A motor drives an oil pump through one pair of spur gears, and this plate joins the two. Gear centres are 37.8 mm apart. The datum is the pump shaft's axis and the pump's rear face, z=0.

The pump has a 22 mm pilot, 2 mm high, and is clamped by M4 cap screws at (±16, 10) and (±16, −26), which pass through your part. The motor stands above it at (0, 37.8), on the same side. It is 40 mm across, weighs 255 g, and has a 16 mm pilot and three M3 threads on a 28 mm circle, the first straight up.

On the other side, a 66 mm wheel turns about the pump shaft from z=7.5 on, and a pinion from z=7. A gear cover fits over them, with M3 screws at (±30, −30) and (±13.5, 39.5). From y=32 up, a frame plate lies across at z=6.5, open only in an arch of 24 mm radius about (0, 26). The teeth push with up to 26 N. Two a year.

The gears run well only if their centre distance is right, so both pilots sit in bores of one plate, finished in one setting. I mill it from 6061, which is ample for a 26 N tooth force.

A thickness of 6 mm leaves 1.5 mm to the wheel, 1 mm to the pinion and only 0.5 mm to the frame plate, which reaches over the motor's top screw. Nothing may stand out on that side. The pump's M4 heads therefore sink into seats 4.2 mm deep, with 1.8 mm left under them, and the motor's three screws are countersunk.

The outline follows what it carries. A 36 mm radius backs the gear cover round the wheel, and the lower edge is squared off to hold the two bottom cover screws. A lobe of 21 mm radius reaches up round the motor's 20. The cover's M3 threads go through the full 6 mm.

CAD program (CadQuery, mm):

```python
"""Motor plate. Its two pilot bores set the centre distance of pinion and wheel."""

import math
import cadquery as cq

EDGE = 0.5
PUMP_MODULE = 1
PUMP_TEETH = 16
PUMP_AXIS = PUMP_MODULE * PUMP_TEETH / 2  # middle to each shaft
PUMP_SCREWS = [(x, y) for x in (-16, 16) for y in (-18, 18)]
PUMP_PILOT_D = 22
MODULE = 0.6
PINION_TEETH = 18
WHEEL_TEETH = 108
GEAR_CENTRES = MODULE * (PINION_TEETH + WHEEL_TEETH) / 2
MOTOR_PILOT_D = 16
MOTOR_PCD = 28
PLATE_T, PLATE_R, PLATE_LOBE_R, PLATE_CORNER, PLATE_SEAT = 6, 36, 21, 7, 1.8
COVER_SCREWS = [(-30, -30), (30, -30), (-13.5, 39.5), (13.5, 39.5)]
CLEAR = {2: 2.4, 2.5: 2.9, 3: 3.4, 4: 4.5, 5: 5.5}


def polar(r, angle):
    return r * math.cos(math.radians(angle)), r * math.sin(math.radians(angle))


MOTOR_SCREWS = [(x, GEAR_CENTRES + y) for x, y in (polar(MOTOR_PCD / 2, 90 + 120 * k) for k in range(3))]
PLATE_SCREWS = [(x, y - PUMP_AXIS) for x, y in PUMP_SCREWS]

lobe = (
    cq.Workplane("XY")
    .center(0, GEAR_CENTRES / 2)
    .slot2D(GEAR_CENTRES + 2 * PLATE_LOBE_R, 2 * PLATE_LOBE_R, 90)
    .extrude(PLATE_T)
)

plate = (
    cq.Workplane("XY")
    .moveTo(-PLATE_R, 0)
    .lineTo(-PLATE_R, -PLATE_R)
    .lineTo(PLATE_R, -PLATE_R)
    .lineTo(PLATE_R, 0)
    .threePointArc((0, PLATE_R), (-PLATE_R, 0))
    .close()
    .extrude(PLATE_T)
    .edges("|Z and <Y")
    .fillet(PLATE_CORNER)
    .union(lobe)
    .edges("|Z")
    .edges(cq.selectors.BoxSelector((-PLATE_R, 20, -1), (PLATE_R, GEAR_CENTRES - 1, PLATE_T + 1)))
    .fillet(6)
)

plate = (
    plate.faces(">Z")
    .workplane(origin=(0, 0, PLATE_T))
    .pushPoints([(0, 0)])
    .cskHole(PUMP_PILOT_D, PUMP_PILOT_D + 2 * EDGE, 90)
    .pushPoints([(0, GEAR_CENTRES)])
    .cskHole(MOTOR_PILOT_D, MOTOR_PILOT_D + 2 * EDGE, 90)
    .pushPoints(PLATE_SCREWS)
    .cboreHole(CLEAR[4], 8, PLATE_T - PLATE_SEAT)
    .pushPoints(COVER_SCREWS)
    .hole(3)
    .pushPoints(MOTOR_SCREWS)
    .cskHole(CLEAR[3], CLEAR[3] + 2 * 1.7, 90)  # countersunk for ISO 10642
)

result = plate
```
